This part carries the handwheel shaft of a bench cutting machine in the side of its iron frame. Distances run along the shaft from the frame's outer face, outwards positive.

1. Frame: opening 92 mm across, four M6 threads at 52.5 mm radius, at 45° to the vertical.
2. Two ball bearings, 17 x 40 x 12, at -14 to -2 and at 6 to 18. A wave spring, 2 mm long when pressed, pushes the outer one outwards with 70 N while both outer rings are bonded in.
3. The shaft goes in with its crank fitted; the crank reaches 45 mm from the axis.
4. A sensor is screwed to the outside with two M3 screws, 40 mm above the axis and 14 to each side.
5. A 4 mm bracket beside the sensor lies on the outside and is centred on the part, in a 52.3 mm hole. Two of the four M6 bolts go through it and hold it.
6. 250 N on the wheel's handle, 114 mm beyond the outer bearing's middle, puts up to 1.7 kN on a bearing.

600 a year.

Because the crank must pass the frame, the bearings need a carrier that fills the 92 mm opening. It is turned from C45 steel: everything that matters is round and on one axis.

The pilot is 91.96 mm, so it centres with 0.04 mm of play. An 8 mm rim takes the four bolts. The hub is 52 mm outside and stands 10 mm beyond the rim, which gives the bracket its seat; 6 mm of wall stay round the bearings.

Both seats are 40.02 mm, so that the outer rings slide until the adhesive sets. Between them a 35 mm bore leaves a shoulder 2.5 mm high. The inner bearing stops on it directly, and on the other side 2 mm are left for the spring.

Pilot and inner seat are cut in one chucking. The part is then turned round and held on the hub for the outer seat, which must run true to the inner one within 0.02 mm, because the rings have little more play than that to make up for it. A plain chuck doesn't hold this, so the jaws are soft and bored in place. The sensor's threads go right through.

CAD program (OpenSCAD, mm):

```openscad
// Bearing flange. z runs outwards along the shaft, with the frame's outer face at z = 60; y is up.

$fn = 192;
eps = 0.01;

function polar(radius, angle) = [radius * cos(angle), radius * sin(angle)];

CHEEK_X = 60;
FLANGE_D = 118;
FLANGE_T = 8;
FLANGE_PILOT_D = 92;
FLANGE_HUB_D = 52;
FLANGE_BOLTS = [for (k = [0:3]) polar(52.5, 45 + 90 * k)];
READER_SCREWS = [[-14, 40], [14, 40]];
BEARING_X = [46, 66];
BEARING_W = 12;
BEARING_SEAT = 40.02;
WAVE_H = 2;

a = BEARING_X[0];
b = BEARING_X[1] + BEARING_W;
floor_z = BEARING_X[1] - WAVE_H;
hub = FLANGE_HUB_D / 2;
rim = FLANGE_D / 2;
pilot = FLANGE_PILOT_D / 2 - 0.02;
bore = BEARING_SEAT / 2;

module holes(points, z, d, depth) {
    for (p = points)
        translate([p[0], p[1], z - eps])
            cylinder(d = d, h = depth + 2 * eps);
}

// A body about z from (radius, z) points.
module turned(profile) {
    rotate_extrude()
        polygon(profile);
}

difference() {
    turned([
        [bore + 0.5, a], [hub - 0.5, a], [hub, a + 0.5], [hub, CHEEK_X - 4],
        [pilot - 0.8, CHEEK_X - 4], [pilot, CHEEK_X - 3.2], [pilot, CHEEK_X],
        [rim, CHEEK_X], [rim, CHEEK_X + FLANGE_T - 0.5], [rim - 0.5, CHEEK_X + FLANGE_T],
        [hub, CHEEK_X + FLANGE_T], [hub, b - 0.5], [hub - 0.5, b],
        [bore + 0.5, b], [bore, b - 0.5], [bore, floor_z], [17.5, floor_z],
        [17.5, a + BEARING_W], [bore, a + BEARING_W], [bore, a + 0.5]
    ]);
    holes(FLANGE_BOLTS, CHEEK_X, 6.6, FLANGE_T);
    holes(READER_SCREWS, CHEEK_X - 4, 3, FLANGE_T + 4);
}
```
